This carriage holds the mower's blade motor and slides 30 mm down from the position given. Datum: the blade axis, heights above the lawn.

- Motor: 57 mm wide, 60 mm long, standing at z = 87. It has a 21.8 mm pilot, 1 mm long, and three M4 screws on 19 mm radius. Its shaft leaves downward through a 10 × 22 × 5 lip seal.
- Guides: 8 mm rods at x = ±40, y = 50, with flanged bushes, 10 mm outside. Flange ends at z = 144 and 184.
- Lead nut at x = 0, y = 64: 10.2 mm body, two 2.9 mm screws at ±8 mm.
- Bellows cuff: 83 mm bore, 7.5 mm high, top at z = 153, clamped.
- Floor opening: 75 mm, from z = 94.7 to 97.5.
- Blade guard: roof at z = 79, three M4 inserts on 29 mm radius, at 30°, 150° and 270° from the x axis.
- Position magnet: 6 × 3 mm at x = 17.5, y = 58.

The motor reaches 90 °C; outside is wet. 40,000 a year.

The rods are 80 mm apart and their bushes have hundredths of play. Polyamide that swells by 0.2% in the damp would spread them by 0.16 mm and bind. PBT with 30% glass hardly takes up water and stands 90 °C. But moisture slowly breaks down ordinary PBT above about 60 °C, so the cup needs a hydrolysis-stabilised grade.

The cup has 3 mm walls and widens upward from 35 to 36.3 mm radius, so the mould opens along the axis. Lowered, it still passes the floor opening with about 1.7 mm to spare. Its floor has the seal's seat below, a thin lip, and the motor's pilot above, all on one axis.

At the top a 3 mm flange reaches out to the rods. Sleeves from z = 145 to 183 place the bushes as far apart as the stops allow, and are reamed in line after moulding. Ribs 7 mm high tie the sleeves to the cup and to each other.

Under the flange hangs a collar of 42 mm radius, which stretches the bellows' cuff by 0.5 mm. Three bosses take the guard's inserts.

The model, in build123d:

```python
"""Motor cup."""

import math
from functools import cache
from build123d import *

WALL = 3
DRAFT = 1
CLEAR = 4.6
SMALL_PILOT = 2.3
SMALL_BOSS = 6.5
GLUE_GAP = 0.05  # on the diameter of a glued seat
SIDES = (-1, 1)
CUP_Z, CUP_TOP, CUP_R, CUP_BOSS_R, ROOF_Z = 84, 156, 35, 29, 79
CUFF_R = 42
CUFF_H = 7.5
ROD_AT = [(-40, 50), (40, 50)]
SLEEVE_Z = (144, 184)
LEAD_AT = (0, 64)
HOME_AT = (17.5, 58)
MOTOR_BOLT_R = 19


def lean(height, degrees=DRAFT):
    return abs(height) * math.tan(math.radians(degrees))


def polar(radius, degrees, centre=(0, 0)):
    return centre[0] + radius * math.cos(math.radians(degrees)), centre[1] + radius * math.sin(math.radians(degrees))


def circle_of(radius, count, start=0, centre=(0, 0)):
    return [polar(radius, start + 360 * k / count, centre) for k in range(count)]


def turned(profile, at=(0, 0)):
    """A solid of revolution about an upright axis, from (radius, height) corners."""
    return Solid.revolve(Face(Wire.make_polygon([(at[0] + r, at[1], z) for r, z in profile])), 360, Axis((*at[:2], 0), (0, 0, 1)))


def peg(at, d, root, tip, draft=DRAFT):
    """A boss or a cored hole of diameter d at its root, which narrows toward its tip."""
    return turned([(0, root), (d / 2, root), (d / 2 - lean(tip - root, draft), tip), (0, tip)], at)


def oblong(x0, x1, y0, y1, r, z=0):
    face = Face.make_rect(x1 - x0, y1 - y0, Plane(((x0 + x1) / 2, (y0 + y1) / 2, z)))
    return face.fillet_2d(r, face.vertices()) if r else face


def pad(x0, x1, y0, y1, r, root, tip, draft=DRAFT):
    """A block with round corners, of the given plan at its root, which narrows toward its tip."""
    s = lean(tip - root, draft)
    if not draft:
        return Solid.extrude(oblong(x0, x1, y0, y1, r, root), (0, 0, tip - root))
    return Solid.make_loft([oblong(x0, x1, y0, y1, r, root).outer_wire(), oblong(x0 + s, x1 - s, y0 + s, y1 - s, r and max(r - s, 0.3), tip).outer_wire()], True)


def rib(a, b, thickness, root, tip, draft=0.5):
    """A drafted wall from a to b in plan."""
    place = Location((a[0], a[1], 0), (0, 0, math.degrees(math.atan2(b[1] - a[1], b[0] - a[0]))))
    return pad(0, math.dist(a, b), -thickness / 2, thickness / 2, 0, root, tip, draft).moved(place)


def shifted(point, by):
    return point[0] + by[0], point[1] + by[1]


def cup_body(wall):
    return peg((0, 0), 2 * (CUP_R - wall), CUP_Z + wall, CUP_TOP + wall, -DRAFT)


NUT_SCREWS = [shifted(LEAD_AT, (side * 8, 0)) for side in SIDES]
GUARD_BOSSES, SLEEVE_ENDS, BUSH_D = circle_of(CUP_BOSS_R, 3, 30), (SLEEVE_Z[0] + 1, SLEEVE_Z[1] - 1), 10


@cache
def make_motor_cup():
    plate = CUP_TOP - WALL
    with BuildPart() as cup:
        with BuildSketch(Plane.XY.offset(plate)):
            Circle(CUFF_R + 5)
            with BuildSketch(mode=Mode.PRIVATE) as arm:
                Polygon((-40, 12), (40, 12), (52, 44), (48, 62), (12, 79), (-12, 79), (-48, 62), (-52, 44), align=None)
                fillet(arm.vertices(), 8)
            add(arm.sketch)
        extrude(amount=WALL)
        collar = [(CUFF_R - 3, plate), (CUFF_R, plate), (CUFF_R - 0.06, plate - CUFF_H + 1), (CUFF_R - 0.8, plate - CUFF_H), (CUFF_R - 2.9, plate - CUFF_H)]
        add([cup_body(0), turned(collar), peg((0, 0), 27, CUP_Z, CUP_Z - 4), *(peg(at, 10.4, CUP_Z, ROOF_Z) for at in GUARD_BOSSES)])
        add([peg(at, 15.6, root, tip, 0.6) for at in ROD_AT for root, tip in zip((plate, CUP_TOP), SLEEVE_ENDS)])
        add([peg(at, SMALL_BOSS - 1, plate, plate - 5) for at in NUT_SCREWS])
        add([rib(polar(CUP_R + 0.2, math.degrees(math.atan2(y, x))), (x, y), 2.4, CUP_TOP, CUP_TOP + 7) for x, y in ROD_AT] + [rib(*ROD_AT, 2.4, CUP_TOP, CUP_TOP + 7)])
        seats = [(0, CUP_Z - 4), (11.6, CUP_Z - 4), (11, CUP_Z - 3.4), (11, CUP_Z + 1), (8.5, CUP_Z + 1), (8.5, CUP_Z + 2), (11, CUP_Z + 2), (11, CUP_Z + WALL), (0, CUP_Z + WALL)]
        add([cup_body(WALL), turned(seats), *(peg(at, 5, ROOF_Z, ROOF_Z + 6.3, 0) for at in GUARD_BOSSES)], mode=Mode.SUBTRACT)
        add([peg(at, BUSH_D, *SLEEVE_ENDS, 0) for at in ROD_AT] + [peg(LEAD_AT, 10.4, plate - 6, CUP_TOP, 0)], mode=Mode.SUBTRACT)
        add([peg(at, SMALL_PILOT + 0.1, CUP_TOP, plate - 5, 0.5) for at in NUT_SCREWS] + [peg(HOME_AT, 6 + GLUE_GAP, CUP_TOP, CUP_TOP - 1.5, 0)], mode=Mode.SUBTRACT)
        with Locations([(x, y, CUP_Z + WALL) for x, y in circle_of(MOTOR_BOLT_R, 3, 90)]):
            Hole(CLEAR / 2, 4)
    return cup.part


result = make_motor_cup()
```
